We need the two posts that carry the bar on an incline press bench, 1,600 a year. Measure heights from the floor and depths rearward from the post's front face.

- In front: a bar-rest strip, 45 wide, from 1,022 to 1,598 high. Six M8 screw tips may come through it at 1,097, 1,193, 1,290, 1,386, 1,483 and 1,579, alternately 8 either side of centre.
- Inner side: two cross tubes end in channels 77 wide inside. One is upright, centred 707 high and 37.5 deep. The other is 156 high and 185.5 deep, its lower end turned 30 degrees rearward. Each has two M12 bolts 120 apart along the post.
- Below: a foot plate with its top at 6, vented at 272 deep. Keep clear of its anchor bolt at 355.
- Outside: the bar's collar is 95 from the channels' floors.
- On top: a welded cap, 4 thick, with its top at 1,605.

Load: 1,500 N down, 31 ahead of the front face. Indoors, sweat.

The channels settle most of this: they want a member about 75 deep that is vertical at the top and leans 30 degrees at the bottom. One bent tube does both without a joint. I use 75 x 50 x 2.5 mild steel, depth fore and aft; 50 of width leaves 45 to the collar.

The foot lies 272 behind the front face and the load 31 ahead, so the tube sees at most 1,500 x 303 = 455 Nm. On a section modulus of 12,000 mm³ that is 38 MPa.

It is mandrel-bent at a centre radius of 225, three times the depth, which suits the thin wall. The bend ends well clear of both pairs of 13.5 holes. The foot is then milled to a mitre so that it stands flat on its plate. Six 9 mm holes in the front wall leave room for the screw tips. Powder coat after welding deals with the sweat.

The model, in CadQuery:

```python
"""Upright. z = 0 is the floor; y runs rearward from the middle of the upper tube, 37.5 behind the front face."""

from math import cos, radians, sin, tan
import cadquery as cq

TUBE, TUBE_WIDE = 50, 75
WALL = 2.5
PLATE, FOOT = 4, 6
M12_HOLE, M8_HOLE = 13.5, 9
HEIGHT = 1605
LEG_ANGLE, LEG_RADIUS = 30, 225
LOWER_Y, BASE_Z, UPPER_Z = 148, 156, 707
SADDLE_BOLTS = 120
STRIP_Z = 1022
REST_PITCH, REST_FIRST, REST_COUNT = 193, 32, 3
INSERT_STAGGER = 8
LONG_SCREWS = 96
LONG_ABOVE = 91


def tand(angle):
    return tan(radians(angle))


def pair(spacing):
    return -spacing / 2, spacing / 2


def staggered(spacing):
    """Two of the strip's screws, on a diagonal."""
    return (INSERT_STAGGER, -spacing / 2), (-INSERT_STAGGER, spacing / 2)


LEG_SIN, LEG_COS = sin(radians(LEG_ANGLE)), cos(radians(LEG_ANGLE))
REST_HEIGHTS = [REST_FIRST + k * REST_PITCH for k in range(REST_COUNT)]
KNEE_Z = BASE_Z + LOWER_Y / tand(LEG_ANGLE)
KNEE_TANGENT = LEG_RADIUS * tand(LEG_ANGLE / 2)  # from the knee to each end of its bend
STRIP_SCREWS = [(x, z + LONG_ABOVE + y) for z in REST_HEIGHTS for x, y in staggered(LONG_SCREWS)]
SADDLE_HOLES = [(0, UPPER_Z + z) for z in pair(SADDLE_BOLTS)] + [
    (LOWER_Y - z * LEG_SIN, BASE_Z + z * LEG_COS) for z in pair(SADDLE_BOLTS)
]

path = (
    cq.Workplane("YZ")
    .moveTo(0, HEIGHT - PLATE)
    .lineTo(0, KNEE_Z + KNEE_TANGENT)
    .tangentArcPoint((KNEE_TANGENT * LEG_SIN, KNEE_Z - KNEE_TANGENT * LEG_COS), relative=False)
    .lineTo((KNEE_Z + TUBE) * tand(LEG_ANGLE), -TUBE)
    .wire()
    .val()
)


def bent_bar(width, height, radius):
    """A solid bar with rounded corners, along the path."""
    section = cq.Sketch().rect(width, height).vertices().fillet(radius)
    return cq.Workplane("XY", origin=(0, 0, HEIGHT - PLATE)).placeSketch(section).sweep(path)


upright = bent_bar(TUBE, TUBE_WIDE, 2 * WALL).cut(
    bent_bar(TUBE - 2 * WALL, TUBE_WIDE - 2 * WALL, WALL)
)

# level end on the foot
below_foot = cq.Workplane("XY", origin=(0, 0, FOOT)).rect(1000, 1000).extrude(-200)
upright = upright.cut(below_foot)

saddle_holes = (
    cq.Workplane("YZ").pushPoints(SADDLE_HOLES).circle(M12_HOLE / 2).extrude(TUBE, both=True)
)
upright = upright.cut(saddle_holes)

strip_holes = (
    cq.Workplane("XZ", origin=(0, -TUBE_WIDE / 2, STRIP_Z))
    .pushPoints(STRIP_SCREWS)
    .circle(M8_HOLE / 2)
    .extrude(-2 * WALL)  # room for the tips of the strip's screws
)
upright = upright.cut(strip_holes)

result = upright
```
